Under a facade robot hangs a microphone on a thin stalk, and this foot fixes the stalk to the body's bottom panel. The panel is 2 mm sheet with a 10.4 mm hole for the foot and, 9.5 mm to either side of its centre, a 3.4 mm hole for an M3 x 6 screw put in from below; the stalk is a 6 mm tube with a 3 mm bore, square to the panel, and its lead continues up into the body. The microphone's centre hangs 119 mm below the panel's outer face and may take a 50 N knock from the side, in dry outdoor work; the robot is built 30 times a year.

A knock of 50 N acts 121 mm below the panel's inner face, so the foot must pass on about 6 N m. I put its flange inside the body, where it spreads the load over the sheet. It is 25 mm across and 4 mm thick, which gives the M3 screws their full 4 mm of thread and needs no nuts.

From the flange a 10 mm sleeve passes through the panel and stands 10 mm out below it. The stalk is glued along the whole 16 mm, in a 6.05 mm bore that runs right through, so the lead has a clear way up. Where sleeve meets flange the modulus is about 85 mm³ and the stress 71 MPa, low for 6061-T6.

The shape is turned from bar in one piece, and the two threads are tapped in a jig.

The part in FreeCAD (millimetres):

```python
"""Stalk foot. The flange lies inside the bottom panel; the socket reaches down through it.

Drawn upside down: z = 0 is the flange's upper face, and +z points down, out of the body.
"""

import FreeCAD as App
import Part
from FreeCAD import Vector

STALK_D = 6
BOND = 0.05  # a glued socket over its tube
FLANGE_D = 25
FLANGE_SCREW_X = 9.5
STALK_FLANGE_T, STALK_FOOT_H, STALK_FOOT_D = 4, 16, 10

foot = Part.makeCylinder(FLANGE_D / 2, STALK_FLANGE_T)
foot = foot.fuse(Part.makeCylinder(STALK_FOOT_D / 2, STALK_FOOT_H)).removeSplitter()
foot = foot.cut(Part.makeCylinder((STALK_D + BOND) / 2, STALK_FOOT_H + 2, Vector(0, 0, -1)))
for x in (FLANGE_SCREW_X, -FLANGE_SCREW_X):
    foot = foot.cut(Part.makeCylinder(1.5, STALK_FLANGE_T + 2, Vector(x, 0, -1)))

result = foot.removeSplitter()
Part.show(result)
```
